- Motor pinion in the rear gear case of a robot's forearm. Its wheel lies beyond the end of the motor's shaft.
- z = 0 is the motor's mounting face; z runs along its shaft. Sizes in mm.
- Motor shaft: 25 diameter shoulder at z 11; spline module 1, 17 teeth, to z 37; M6 thread in the end, for a screw with a 24 washer.
- Wheel: module 2, 70 teeth, z 42 to 56, centres 106 apart. The pair reduces 70:36.
- Another wheel passes 49 from the pinion's axis between z 24 and 38.
- Motor and pinion go in together through a 95 bore.
- Peak 14.6 Nm at up to 6,900 rpm, in oil.
- Needed: 2,000 a year.

With the wheel starting 5 mm beyond the shaft's end, the teeth must overhang. I put them on a 36 mm sleeve that slides over the whole spline and stays well clear of the other wheel.

The splined bore runs from z 11 to 38, 1 mm past the shaft's end, so the screw's washer pulls the pinion against the motor's shoulder rather than bottoming on the shaft. From there the bore opens to 26 mm, which takes the washer and the screw's head inside the gear.

The 36 teeth run from z 41 to 57, 1 mm past the wheel on each side. They are 76 mm across and pass the 95 mm bore. At the peak the tooth force is 14.6 / 0.036 = 410 N.

The material is 16MnCr5, turned, broached, hobbed and case-hardened, for a hard flank over a tough core. Hardening distorts the teeth, and at 6,900 rpm they run at 26 m/s, so their flanks are then ground to grade 5. The end faces are ground, because one of them sets the pinion square on its shoulder.

The model, in CadQuery:

```python
"""A5 pinion. The motor's mounting face, the brief's z = 0, lies at z = -200 here; z runs the same way."""

import math
import cadquery as cq


def polar(radius, angle):
    return radius * math.cos(math.radians(angle)), radius * math.sin(math.radians(angle))


def evenly(count, first=0):
    return [first + 360 * k / count for k in range(count)]


LEAD = 0.5
PRESSURE_ANGLE, BACKLASH, SPLINE_PLAY = 20, 0.03, 0.01
WRIST_SPUR = 2
# Teeth: module, count, start, end
A5_PINION_TEETH = (WRIST_SPUR, 36, -159, -143)
PINION_SPLINE = (1, 17, -189, -162)
A5_PINION = [
    # outside, with a lead-in at each open edge
    (18 - LEAD, -189), (18, -189 + LEAD), (18, -159),
    (38 - LEAD, -159), (38, -159 + LEAD), (38, -143 - LEAD), (38 - LEAD, -143),
    # bore
    (13 + LEAD, -143), (13, -143 - LEAD), (13, -162),
    (7.65 + LEAD, -162), (7.65, -162 - LEAD), (7.65, -189 + LEAD), (7.65 + LEAD, -189),
]


def flank(module, count, play, tip, root, steps=2):
    """Radii and half-angles of an involute tooth, from root to tip; tip and root count in modules from the pitch circle."""
    pitch = module * count / 2
    base = pitch * math.cos(math.radians(PRESSURE_ANGLE))
    rolled = lambda r: math.tan(math.acos(base / r)) - math.acos(base / r)
    low, high = pitch - root * module, pitch + tip * module
    foot = max(base, low)
    radii = ([low] if low < base - 0.05 else []) + [foot + (high - foot) * k / steps for k in range(steps + 1)]
    return [(r, math.degrees((math.pi * module / 2 - play) / (2 * pitch) + rolled(pitch) - rolled(max(r, base)))) for r in radii]


def tooth_gaps(module, count, start, end):
    """What is cut from round a gear, leaving a tooth on the x axis."""
    side = flank(module, count, BACKLASH, 1.1, 1.25)
    root, half_root = side[0]
    outline = (
        cq.Workplane("XY", origin=(0, 0, start))
        .circle(module * (count / 2 + 1.5))
        .moveTo(*polar(root, -half_root))
    )
    for middle in evenly(count):
        rising, falling = ([polar(r, middle + way * half) for r, half in side] for way in (-1, 1))
        outline = (
            outline.lineTo(*rising[1])
            .threePointArc(rising[2], rising[3])
            .lineTo(*falling[3])
            .threePointArc(falling[2], falling[1])
            .lineTo(*falling[0])
            .lineTo(*polar(root, middle + 360 / count - half_root))
        )
    return outline.close().extrude(end - start)


def socket_outline(module, count):
    """The corners of a splined bore."""
    side = flank(module, count, -SPLINE_PLAY, 1.15, 0.9, steps=4)
    return [polar(r, middle + way * half) for middle in evenly(count) for way in (-1, 1) for r, half in side[::-way]]


def splined_socket(module, count, start, end):
    return (
        cq.Workplane("XY", origin=(0, 0, start))
        .polyline(socket_outline(module, count))
        .close()
        .extrude(end - start)
    )


result = (
    cq.Workplane("XZ")
    .polyline(A5_PINION)
    .close()
    .revolve(360, (0, 0, 0), (0, 1, 0))
    .cut(tooth_gaps(*A5_PINION_TEETH))
    .cut(splined_socket(*PINION_SPLINE))
)
```
